I need the return wheel for a toothed-belt drive; we'll use 900 a year. The belt is 15 mm wide with 3 mm pitch, and runs round the wheel teeth inward at up to 500 mm/s, centred on the wheel's middle plane. Each strand can pull 250 N, so the wheel sees 500 N.

It turns on two 8 x 16 x 5 ball bearings, held by their outer rings. Their outer faces lie 9 mm either side of the middle plane, their inner faces 4 mm. The outer rings are 13.4 mm inside, and a 10.5 mm spacer sits between the inner rings. The wheel runs in a fork with 19.2 mm between its cheeks and a back wall 14 mm from the axis. Keep the belt from wandering off. Dry, indoors, some dust.

The teeth face inward, but a return wheel passes no torque, so the track can be plain and the tooth tips run on it. That makes the wheel a simple lathe part in 6061 aluminium.

The track is 20 mm in diameter, which leaves 2 mm of wall over the 16 mm bearings. Flanges 1 mm thick and 25 mm across stand 16 mm apart, giving the belt 0.5 mm each side. They clear the fork's back wall by 1.5 mm. At 18 mm wide overall, the wheel clears the cheeks by 1.2 mm in total.

Each bearing seat is 15.99 mm, a light press, and 5 mm deep with a 0.4 mm lead-in. Between them the bore drops to 14 mm. That shoulder stops the outer rings 8 mm apart, and being wider than 13.4 mm it touches nothing else. It also clears the 10.5 mm spacer.

The part in FreeCAD (millimetres):

```python
"""Idler."""

import FreeCAD as App
import Part
from FreeCAD import Vector

PRESS = 0.02
LEAD_IN = 0.4
FLANGE_T = 1
WHEEL_W = 18
IDLER_D = 20
BEARING_D = 16
BEARING_W = 5


def turned(points):
    """A body of revolution about z through points (radius, z)."""
    corners = [Vector(x, 0, z) for x, z in points]
    face = Part.Face(Part.makePolygon(corners + corners[:1]))
    return face.revolve(Vector(0, 0, 0), Vector(0, 0, 1), 360)


def idler_half():
    """Bore, bearing seat, flange and belt track, from the idler's middle."""
    h, r, seat = WHEEL_W / 2, IDLER_D / 2, (BEARING_D - PRESS / 2) / 2
    return [(BEARING_D / 2 - 1, h - BEARING_W), (seat, h - BEARING_W), (seat, h - LEAD_IN), (seat + LEAD_IN, h), (r + 2.5, h), (r + 2.5, h - FLANGE_T), (r, h - FLANGE_T)]


half = idler_half()
piece = turned(half + [(x, -z) for x, z in half[::-1]])

result = piece
Part.show(result)
```
